Our cleaning robot charges through two brass strips on its back, at 29 V and 10 A. I need the piece that carries them on the outside of the rear shell.

Measure from the shell's outer face on the centre line, 274 mm over the floor. The shell there is 4 mm ABS, crowned to a 2 m radius and leaning forward by about 3°. The strips are 105 × 10 mm, level, 15.5 mm above and below the datum. Their backs must lie in one upright plane, 9.5 mm behind the shell. Each has two M4 studs, 36 mm left and right, which go through the shell to nuts inside.

Docking can press on the strips with 160 N. Water gets splashed on everything, and a bad contact may run hot. There is room for 200 × 100 mm. We build 2,000 robots a year.

The task is to turn a crowned, leaning wall into a flat, upright face that insulates. A moulded box of flame-retardant ABS does that: its back follows the shell and its face is flat. The V0 grade is there for the hot contact.

The face is 144 × 66 mm before its edge is rounded to 5 mm, so about 17 mm of flat plastic is left beyond the strips' ends, and 21 mm separates the two poles. The sides flare by 32° toward the shell.

Walls of 2.5 mm would sag under docking and under the nuts. So a boss stands round each stud and reaches back to the shell, which takes the force directly: 160 N over four bosses of about 48 mm² is under 1 MPa. The nuts on the shell press harder. At 0.3 N m each pulls its stud with about 375 N, which is 8 MPa on the boss, and ABS bears that. At the 1.5 N m usual in steel it would be about 40 MPa, where ABS yields, so they are tightened to 0.3 N m and no more. The studs clamp strip, plate and shell together, so no other screws are needed.

The mould feeds the plate on its face where a strip covers the mark.

CAD program (build123d, mm):

```python
"""Contact plate. The origin is on the floor under the middle of the robot, y points forward and z up; the brief's datum lies at (0, -275.5, 274)."""

import math
from functools import cache
from build123d import *

SIDES = (-1, 1)
SHEET = 2.28
PAN_T = 2.66


def mirrored(*points):
    """Each point on the left, then on the right."""
    return [(side * p[0], *p[1:]) for p in points for side in SIDES]


PAN_Z = 124
PAN_TOP = PAN_Z + PAN_T
POST = 221.5
TRAY_Z = PAN_TOP + POST
TRAY_TOP = TRAY_Z + SHEET
CEILING = TRAY_TOP + POST
END_CROWN, SIDE_CROWN = 2000, 12000
SHELL_WALL = 4
SHELL_Z, SHELL_TOP = 140, CEILING + SHELL_WALL
SHELL_HALVES = (260, 257.4, 254.7, 252, 249.2, 246.4, 243.4, 239.8, 232.5)
LONGER = 22  # half length over half width
SHELL_ROWS = tuple((SHELL_Z + (SHELL_TOP - SHELL_Z) * k / 8, half, half + LONGER, 80, 0) for k, half in enumerate(SHELL_HALVES))
BOSS_W, BOSS_H, BOSS_Y, BOSS_Z = 144, 66, -285, 274
STRIP_PITCH = 31
STUD_X = 36
STRIPS = [BOSS_Z + side * STRIP_PITCH / 2 for side in SIDES]
STRIP_STUDS = mirrored(*[(STUD_X, z) for z in STRIPS])
LEAF = 2.5
ADD = Mode.ADD
CUT = Mode.SUBTRACT
AXES = {"X": Vector(1, 0, 0), "Y": Vector(0, 1, 0), "Z": Vector(0, 0, 1)}


def across(axis, at):
    """The sketch plane across an axis: its coordinates are (y, z), (x, z) or (x, y)."""
    return {"X": Plane.YZ.offset(at), "Y": Plane.XZ.offset(-at), "Z": Plane.XY.offset(at)}[axis]


def oblong(w, h, r, points=((0, 0),)):
    """Rounded rectangles, or slots where the radius is half the width."""
    with BuildSketch() as sketch:
        with Locations(*points):
            if 2 * r < min(w, h) - 0.01:
                RectangleRounded(w, h, r)
            else:
                SlotOverall(max(w, h), min(w, h), rotation=90 * (h > w))
    return sketch.sketch


def prism(axis, sketch, start, end, mode=ADD):
    extrude(across(axis, start) * sketch, amount=end - start, dir=AXES[axis], mode=mode)


def rounds(axis, d, start, end, points=((0, 0),), mode=ADD, to=None):
    """Cylinders along an axis; with "to", cones that end in that diameter."""
    way, base = AXES[axis] * (end - start), (Align.CENTER, Align.CENTER, Align.MIN)
    with Locations(*[Plane(across(axis, start).from_local_coords(tuple(p)), z_dir=way) for p in points]):
        if to:
            Cone(d / 2, to / 2, way.length, align=base, mode=mode)
        else:
            Cylinder(d / 2, way.length, align=base, mode=mode)


def holes(axis, d, start, end, points=((0, 0),), to=None):
    rounds(axis, d, start, end, points, CUT, to)


def pad(axis, size, start, end, points=((0, 0),), draft=0, mode=ADD):
    """Rounded rectangles (width, height, radius) that narrow from start to end by the draft."""
    w, h, r = size
    less = abs(end - start) * math.tan(math.radians(draft))
    if not draft:
        return prism(axis, oblong(w, h, r, points), start, end, mode)
    for p in points:
        loft([across(axis, start) * oblong(w, h, r, [p]), across(axis, end) * oblong(w - 2 * less, h - 2 * less, max(r - less, 0.5), [p])], ruled=True, mode=mode)


def plan(half_w, half_l, r):
    """The body's plan: crowned ends and sides between four round corners."""
    x = half_w - r
    for _ in range(6):
        y = half_l - END_CROWN + math.sqrt((END_CROWN - r) ** 2 - x * x)
        x = half_w - SIDE_CROWN + math.sqrt((SIDE_CROWN - r) ** 2 - y * y)
    centre = Vector(x, y)
    side, end = (centre + (centre - hub).normalized() * r for hub in (Vector(half_w - SIDE_CROWN, 0), Vector(0, half_l - END_CROWN)))
    quarter = [side, centre + Vector(1, 1).normalized() * r, end]
    half = [*quarter, Vector(0, half_l), *[Vector(-p.X, p.Y) for p in quarter[::-1]], Vector(-half_w, 0)]
    points = [*half, *[-p for p in half], side]
    with BuildSketch() as sketch:
        with BuildLine():
            for k in range(0, 16, 2):
                ThreePointArc(*points[k:k + 3])
        make_face()
    return sketch.sketch


def inset(rows, wall):
    """The rows of the room inside a cover that is shut above and open below."""
    normals = [Vector(a[0] - b[0], b[1] - a[1]).normalized() for a, b in zip(rows, rows[1:])] + [Vector(0, -1)]
    moves = [Vector(-wall, -1)] + [(a + b) * (wall / (1 + a.dot(b))) for a, b in zip(normals, normals[1:])]
    return [(z + m.Y, w + m.X, l + m.X, r + m.X, rise) for (z, w, l, r, rise), m in zip(rows, moves)]


@cache
def body(rows, wall=0):
    """The solid through rows of the plan, or with a wall the room inside it. Few rows give creases, many a smooth skin."""
    with BuildPart() as part:
        loft([Location((0, 0, z), (rise, 0, 0)) * plan(w, l, r) for z, w, l, r, rise in (inset(rows, wall) if wall else rows)], ruled=len(rows) < 6)
    return part.part


def contact_boss(wall):
    """The raised field that carries the charging strips."""
    with BuildPart() as part:
        pad("Y", (BOSS_W - wall, BOSS_H - wall, 12 - wall / 2), BOSS_Y + wall, BOSS_Y + 22, [(0, BOSS_Z)], -32)
        fillet(part.faces().sort_by(Axis.Y)[0].edges(), 5 - wall)
    return part.part


with BuildPart() as part:
    add(contact_boss(0))
    add(contact_boss(LEAF), mode=CUT)
    rounds("Y", 9.4, BOSS_Y + 1, BOSS_Y + 20, STRIP_STUDS, to=8.8)
    holes("Y", 4.6, BOSS_Y, BOSS_Y + 20, STRIP_STUDS, to=5.1)
    add(body(SHELL_ROWS), mode=CUT)

result = part.part
```
